- The body of a hand screw that clamps a sliding edge strip to a table rim. A flat wing, hinged in its outer end, turns it and can flip over that end.
- Datum: the screw's shoulder, which bears on a washer 1.6 mm thick.
- Below the washer: strip 1.9 mm, rim 1.9 mm, then an M6 x 1 nut 4 mm high.
- The strip has a flange below the screw that stands 17.1 mm out from the strip's face. The wing must turn past it.
- Wing: 3.04 mm thick, 8 mm wide, with a round eye 10 mm across on a spring pin 3 mm in diameter and 10 mm long.
- Torque: about 1.5 Nm by hand.
- Needed: 80,000 a year, in spatter and damp.

The flange sets the length. With the wing's pin 21 mm above the shoulder, the lower edge of the 8 mm wing is 1.6 + 21 − 4 = 18.6 mm from the strip, and passes the flange with 1.5 mm to spare. The head ends 5 mm further out, level with the wing's eye, so the wing can flip over.

The head is 11.1 mm in diameter, which hides the 10 mm pin. Its slot is 3.3 mm wide for the 3.04 mm wing and 10.5 mm deep, which leaves 0.5 mm under the eye. The cross hole is 3 mm, for the spring pin to grip. There is a 9.5 mm neck, 2.5 mm long, below the slot.

The M6 shank is 12 mm long; washer, strip, rim and nut take 9.4 mm, so the nut is always full.

C10C wire of the head's own diameter is extruded down to the shank, and the thread is rolled.

CAD program (FreeCAD, mm):

```python
"""Wing stud."""

import FreeCAD as App
import Part
from FreeCAD import Vector

INCH = 25.4
WING_STUD_L, WING_HEAD_D, WING_HEAD_L, WING_NECK_D, WING_NECK_AT, WING_NECK_L = 12, INCH * 7 / 16, 26, 9.5, 12, 2.5
WING_EYE_D = 10
WING_SLOT_W = 3.3
WING_SLOT_L = 10.5
WING_PIN_D = 3
WING_PIN_AT = WING_HEAD_L - WING_EYE_D / 2


def stud(d, length, *steps):
    """The thread points to -z from the shoulder; the steps (diameter, length) rise from it."""
    pin = Part.makeCylinder(d / 2, length, Vector(0, 0, -length))
    tip = min(pin.Edges, key=lambda e: e.CenterOfMass.z)
    pin = pin.makeChamfer(0.6, [tip])
    z = 0
    for step_d, step_l in steps:
        pin = pin.fuse(Part.makeCylinder(step_d / 2, step_l, Vector(0, 0, z)))
        z += step_l
    return pin.removeSplitter()


pin = stud(6, WING_STUD_L, (WING_HEAD_D, WING_NECK_AT), (WING_NECK_D, WING_NECK_L), (WING_HEAD_D, WING_HEAD_L - WING_NECK_AT - WING_NECK_L))
slot = Part.makeBox(2 * WING_HEAD_D, WING_SLOT_W, WING_SLOT_L, Vector(-WING_HEAD_D, -WING_SLOT_W / 2, WING_HEAD_L - WING_SLOT_L))
hole = Part.makeCylinder(WING_PIN_D / 2, 2 * WING_HEAD_D, Vector(0, -WING_HEAD_D, WING_PIN_AT), Vector(0, 1, 0))

result = pin.cut(slot).cut(hole)
Part.show(result)
```
